Each joint drive of a soccer robot has a small chamber over its plug, where the cable splices are potted, and this part closes it. Measured from the chamber's centre, the rim is 22 x 12.4 mm outside and the opening 19.4 x 9.8 mm, both with 0.5 mm corners. The cables lie in slots that are open at the rim, and their tops are 0.6 mm below it; only at the waist, where a 4.5 mm cable lies in a slot made for 6 mm, is the top 1.35 mm below. The part goes on while the potting compound is still wet, has to keep the cables down in their slots, and must not catch on turf or clothing. We need 4,600 a year.

The wet compound can do the fastening, so the lid needs no screw or snap, only a shape that finds its place. It is a 1.3 mm plate of 22 x 12.4 mm, flush with the rim all round. Under it a step of 19.1 x 9.5 mm drops into the opening with 0.15 mm of play on each side, enough for sintered faces and for surplus compound to escape. The step is 0.6 mm deep, so its face just meets the tops of the cables and shuts them in. At the waist it stays 0.75 mm above the thinner cable, which is far too little for that to leave its slot. A 0.4 mm chamfer round the outer face leaves no sharp edge to catch. PA12 is sintered without a tool, and pieces this small fill the gaps between larger ones in a build.

CAD program (CadQuery, mm):

```python
"""Hood lid. It is pressed into the wet potting, and shuts the cables in."""

import cadquery as cq

HOOD_W = 22
HOOD_L = 12.4
HOOD_WALL = 1.3
HOOD_PLAY = 0.15
LID_PLUG = 0.6


def hood_block(height, inward=0):
    return (
        cq.Workplane("XY")
        .box(HOOD_W - 2 * inward, HOOD_L - 2 * inward, height, centered=(True, True, False))
        .edges("|Z")
        .fillet(0.5)
    )


lid = hood_block(HOOD_WALL).faces(">Z").edges().chamfer(0.4)
plug = hood_block(LID_PLUG, HOOD_WALL + HOOD_PLAY).translate((0, 0, -LID_PLUG))

result = lid.union(plug)
```
